A 0.3 kg battery slides forward into a quadcopter and must click in, then come free at a thumb's press. Your part does this on the left side; another does it on the right.

It lives in a groove of the closed, PC-ABS battery case: 2.4 mm deep, 13.7 mm high. Measure forward from the groove's closed rear end and up from its lower side.
- From 30 mm forward, the top 3.2 mm belongs to a rail of the frame.
- The frame's wall passes about 0.4 mm outside the case. It has a catch window from 43.4 to 46.7 mm, 3.6 to 10.1 mm up.
- The body's edge slants: 35 mm forward at the groove's foot, 25 mm at its top. Behind it the case is open to the thumb.
- The groove's floor corners have 0.5 mm radii.

Hard acceleration pulls 5 N on each side. The part must not feed a battery fire. -10 to 40 °C; 150,000 a year.

A springy tongue does the whole job in one moulding. PC-ABS V0 bends well, resists flame and welds to the case of the same plastic.

The root fills the groove's last 10 mm at its full 2.4 mm depth, with its edges chamfered to clear the rounded corners. Ultrasound welds it to the groove's floor. A flat underside would spread the sound over some 100 mm² and melt in patches, so two ridges across it, 0.4 mm high and 11 mm long, melt first. Ahead of the root the tongue is 1.8 mm thick, and thins to 1.2 mm at the tip. That leaves 1.2 mm to bend inward, against about 0.9 mm of catch. Then the groove's floor stops it, so a hard press can't overstrain it.

The hook's front is a ramp, for clicking in. Its rear face is nearly square and stops 0.15 mm from the window's edge. At its root it is 2.4 x 4.1 mm, so 5 N gives about 0.5 MPa.

The button is 1.8 mm proud and slants with the body's edge, with two grip grooves. I estimate 7 N to free it, to be tested. Ahead of the button the tongue is lower, to pass under the rail.

CAD program (CadQuery, mm):

```python
"""Left battery latch. Forward is -y, outward +x, up +z; the groove's closed rear end is at y = 52, its lower side at z = 58.9, the case's side at x = 19.95."""

import math
import cadquery as cq

PACK_X = 19.95
LATCH_Z, LATCH_Y, LATCH_T = (59, 72.5), (6, 42), (1.2, 1.8)  # the tongue from its tip to its root; 7 N on the button free it
LATCH_HOOK_Y, LATCH_HOOK_X = 8.5, 21.2  # 0.85 behind the frame's wall
GROOVE_DEPTH = 2.4
GROOVE_END = 52
GROOVE_FILLET = 0.5
LATCH_GATE = (PACK_X - GROOVE_DEPTH + 0.7, (LATCH_Y[1] + GROOVE_END) / 2, sum(LATCH_Z) / 2)  # in a pocket under the latch's root
BUTTON = [(19.5, 59.5, 1.5), (31, 59.5, 2), (40.5, 72, 2), (29.5, 72, 1.5)]


def rect(y0, y1, z0, z1, r=0):
    """The corners of a rectangle, with their radius."""
    return [(y0, z0, r), (y1, z0, r), (y1, z1, r), (y0, z1, r)]


def outline(corners, x, inset=0):
    """A polygon (y, z, corner radius) across the x axis, drawn in by inset."""
    spots = [cq.Vector(x, y, z) for y, z, _ in corners]
    hand = math.copysign(1, sum(a.cross(b).x for a, b in zip(spots, spots[1:] + spots[:1])))
    turns = []
    for k, (p, (*_, r)) in enumerate(zip(spots, corners)):
        a, b = (p - spots[k - 1]).normalized(), (spots[(k + 1) % len(spots)] - p).normalized()
        bend = math.atan2(a.cross(b).x, a.dot(b))
        p = p + cq.Vector(0, -a.z - b.z, a.y + b.y) * (hand * inset / (1 + a.dot(b)))
        r = r and r - inset * math.copysign(1, bend * hand)
        run = r * abs(math.tan(bend / 2))
        turns.append((p - a * run, p + (b - a).normalized() * (r / math.cos(bend / 2) - r), p + b * run))
    edges = []
    for (start, middle, end), following in zip(turns, turns[1:] + turns[:1]):
        if (end - start).Length > 1e-6:
            edges.append(cq.Edge.makeThreePointArc(start, middle, end))
        edges.append(cq.Edge.makeLine(end, following[0]))
    return cq.Wire.assembleEdges(edges)


def prism(corners, x0, x1, draft):
    """The outline from x0 to x1, narrowing toward x1 by the draft angle."""
    inset = abs(x1 - x0) * math.tan(math.radians(draft))
    return cq.Solid.makeLoft([outline(corners, x0), outline(corners, x1, inset)], True)


def make_left_battery_latch():
    """A tongue with a button and a hook; its root is welded in the case's groove, whose floor stops it."""
    (low, high), (tip, root), (thin, thick), end = LATCH_Z, LATCH_Y, LATCH_T, GROOVE_END - 0.1
    floor = PACK_X - GROOVE_DEPTH

    body = prism([(end, low, 0), (end, high, 0), (26.5, high, 1), (22.5, 68.3, 1), (tip, 68.3, 0.5), (tip, 63.2, 0.5), (14.7, 63.2, 1), (16.7, low, 1)],
                 PACK_X, floor, 1)
    relief = (
        cq.Workplane("XY", origin=(0, 0, low - 1))
        .polyline([(PACK_X - thin, tip - 1), (PACK_X - thin, tip + 4), (PACK_X - thick, root - 12), (PACK_X - thick, root),
                   (floor - 1, root + 0.3), (0, tip - 1)])
        .close()
        .extrude(high - low + 2)
        .edges(cq.selectors.NearestToPointSelector((PACK_X - thick, root, (low + high) / 2)))
        .fillet(0.5)
    )
    latch = cq.Workplane(obj=body).cut(relief)
    latch = latch.faces("<X").edges("not <Y").chamfer(GROOVE_FILLET - 0.1)

    pocket = (
        cq.Workplane("YZ", origin=(floor - 0.1, *LATCH_GATE[1:]))
        .circle(2)
        .extrude(LATCH_GATE[0] - floor + 0.1, taper=3)
    )
    latch = latch.cut(pocket)

    for y in (43.6, 50.2):  # ridges that melt into the groove's floor, ahead of the gate's pocket and behind it
        latch = latch.union(prism(rect(y - 0.5, y + 0.5, 60, 71.5), floor + 0.1, floor - 0.4, 42))

    latch = latch.union(prism(BUTTON, PACK_X, PACK_X + 1.8, 3))
    for y in (23.6, 27.8):
        latch = latch.cut(prism([(y, 61.6, 0.5), (y + 1.7, 61.6, 0.5), (y + 8.3, 70.2, 0.5), (y + 6.6, 70.2, 0.5)], PACK_X + 0.5, PACK_X + 3, -3))

    hook = cq.Solid.makeLoft(
        [outline(rect(tip + 0.1, LATCH_HOOK_Y, 63.7, 67.8), PACK_X),
         outline(rect(LATCH_HOOK_Y - 0.4, LATCH_HOOK_Y - 0.02, 63.8, 67.7), LATCH_HOOK_X)],
        True,
    )
    return latch.union(hook)


result = make_left_battery_latch()
```
